Needed: a splash cover for the power board of a spraying drone, 600 a year. Two pumps with hoses stand 36 mm behind the board, and a leak must not reach its live parts. The datum is the centre of the board's top, with x to the aircraft's left and y to the rear.

- Board 150 (x) × 100 × 2 mm, 10 mm above the lower deck. The upper deck is 45 mm above the board.
- M4 screws with 7.6 mm heads hold the board at x ±40, y ±42.
- Capacitors 20 mm high; leave at least 3.5 mm over them, as a can may be 1.5 taller and its vent wants 2.
- Plug blocks at both x edges, 43 mm wide and 11 high, centred on y −22.5.
- Two 9 mm battery leads, lying at board level, leave at +x, at y 6 and 30. They should not shake.
- Two plugs, 11 × 11 mm, leave at the front, at x ±18.
- A short circuit may heat the board.

Water comes from behind and above, so the rear wall has no opening, and the roof only its four screw holes. All the ways out are notches in the other three walls, open at the rim. A plain core can therefore form them without slides. I mould the hood in flame-retardant polypropylene, which resists the spray liquid and does not feed a fire.

The walls are 2 mm thick with 2 degrees of draft, and stand 1 mm off the board's edge. They reach 11 mm below its top, so drips fall past the board, and still clear the deck by 1 mm. Inside height is 24 mm, which leaves 4 over the capacitors.

At each board screw a well runs down from the roof to a 2 mm floor lying on the board. It is 9 mm wide at the bottom, so the head and its key go in from above, and the same four screws hold both pieces. But a well also holds leaked water, up to 24 mm deep, and a bare head does not seal the 4.5 mm hole under it: a leak could seep onto the board. So I bed each of the four heads in a ring of butyl sealant, laid round the shank under the head before the screw goes down its well; silicone does not bond to polypropylene. Whoever takes the hood off lays new rings when it goes back. The battery leads' notches end 8.5 mm above the board, so they press on the 9 mm leads and steady them.

CAD program (OpenSCAD, mm):

```openscad
// Board hood.

$fn = 96;
eps = 0.5;

BOARD = [150, 100, 2];
BOARD_CORNER = 6;
BOARD_HOLE = [40, 42];
STANDOFF_H = 10;
ARM_SOCKET = [18, 10, 11];
SOCKET_Y0 = -6;
SOCKET_PITCH = 11;
// the battery's plus and minus; the XT30 plugs
TERMINALS = [[0, 30], [0, 6]];
OUTLET_PLUG_AT = [18, -41];
XT30_ROOM = 11;
BATTERY_LEAD_D = 9;
CAPACITOR = [12.5, 20];
CAPACITOR_SPARE = 4;  // a can may be 1.5 taller, and its vent wants 2
// the board's splash hood
SPLASH_WALL = 2;
SPLASH_ROOM = CAPACITOR[1] + CAPACITOR_SPARE;
SPLASH_PLAY = 1;
SPLASH_DRAFT = 2;
SPLASH_WELL = 10;
SCREW_CLEAR = 4.5;
SIDES = [1, -1];

// An outline from its half on +x.
function both_sides(half) =
    concat(half, [for (i = [len(half) - 1 : -1 : 0]) [-half[i][0], half[i][1]]]);

function corners(x, y) = [for (a = SIDES, b = SIDES) [a * x, b * y]];

SOCKETS_Y = [for (k = [0 : 3]) SOCKET_Y0 - k * SOCKET_PITCH];
SPLASH_RIM = 1 - BOARD[2] - STANDOFF_H;
SPLASH_TOP = SPLASH_ROOM + SPLASH_WALL;

// One drafted corner of the hood, rounded at the top.
module hood_corner(wall) {
    slope = tan(SPLASH_DRAFT);
    r = BOARD_CORNER - 2 + SPLASH_PLAY + SPLASH_WALL - wall;  // at z = 0
    low = SPLASH_RIM - wall;  // the room runs out through the rim
    round_r = SPLASH_WALL + 1 - wall;
    round_z = SPLASH_TOP - wall - round_r;
    round_x = r - round_z * slope - round_r / cos(SPLASH_DRAFT);
    steps = 24;
    rotate_extrude()
        polygon(concat(
            [[0, low], [r - low * slope, low]],
            [for (i = [0 : steps])
                let (a = SPLASH_DRAFT + (90 - SPLASH_DRAFT) * i / steps)
                [round_x + round_r * cos(a), round_z + round_r * sin(a)]],
            [[0, SPLASH_TOP - wall]]
        ));
}

// The hood's outside, or with a wall, the room under it; a well reaches down to each of the board's screws.
module hood_body(wall = 0) {
    inset = BOARD_CORNER - 2;
    difference() {
        hull()
            for (p = corners(BOARD[0] / 2 - inset, BOARD[1] / 2 - inset))
                translate(p) hood_corner(wall);
        for (p = corners(BOARD_HOLE[0], BOARD_HOLE[1]))
            translate([p[0], p[1], SPLASH_WALL - wall])
                cylinder(h = SPLASH_TOP, r1 = SPLASH_WELL / 2 - 0.5 + wall, r2 = SPLASH_WELL / 2 + wall);
    }
}

// The ways for plugs and leads: each has a heading, a place along the wall, a width and a height. The battery's leads are gripped in theirs.
module hood_notches() {
    middle = (SOCKETS_Y[0] + SOCKETS_Y[3]) / 2;
    width = SOCKETS_Y[0] - SOCKETS_Y[3] + ARM_SOCKET[1];
    notches = concat(
        [[0, middle, width, ARM_SOCKET[2]], [180, -middle, width, ARM_SOCKET[2]]],
        [for (t = TERMINALS) [0, t[1], BATTERY_LEAD_D - 0.8, BATTERY_LEAD_D - 1]],
        [for (side = SIDES) [-90, side * OUTLET_PLUG_AT[0], XT30_ROOM, XT30_ROOM]]
    );
    for (n = notches) {
        heading = n[0];
        along = n[1];
        wide = n[2];
        high = n[3];
        rotate([0, 0, heading])
            translate([BOARD[heading == -90 ? 1 : 0] / 2 - 1, along, 0])
                rotate([90, 0, 90])
                    linear_extrude(8)
                        polygon(both_sides([
                            [wide / 2 + 0.8, SPLASH_RIM - eps],
                            [wide / 2 + 0.8, SPLASH_RIM],
                            [wide / 2 + 0.3, high + 0.5]
                        ]));
    }
}

difference() {
    hood_body();
    hood_body(SPLASH_WALL);
    hood_notches();
    // the screws' heads are bedded in butyl sealant
    for (p = corners(BOARD_HOLE[0], BOARD_HOLE[1]))
        translate([p[0], p[1], -eps])
            cylinder(h = SPLASH_WALL + 2 * eps, d = SCREW_CLEAR);
}
```
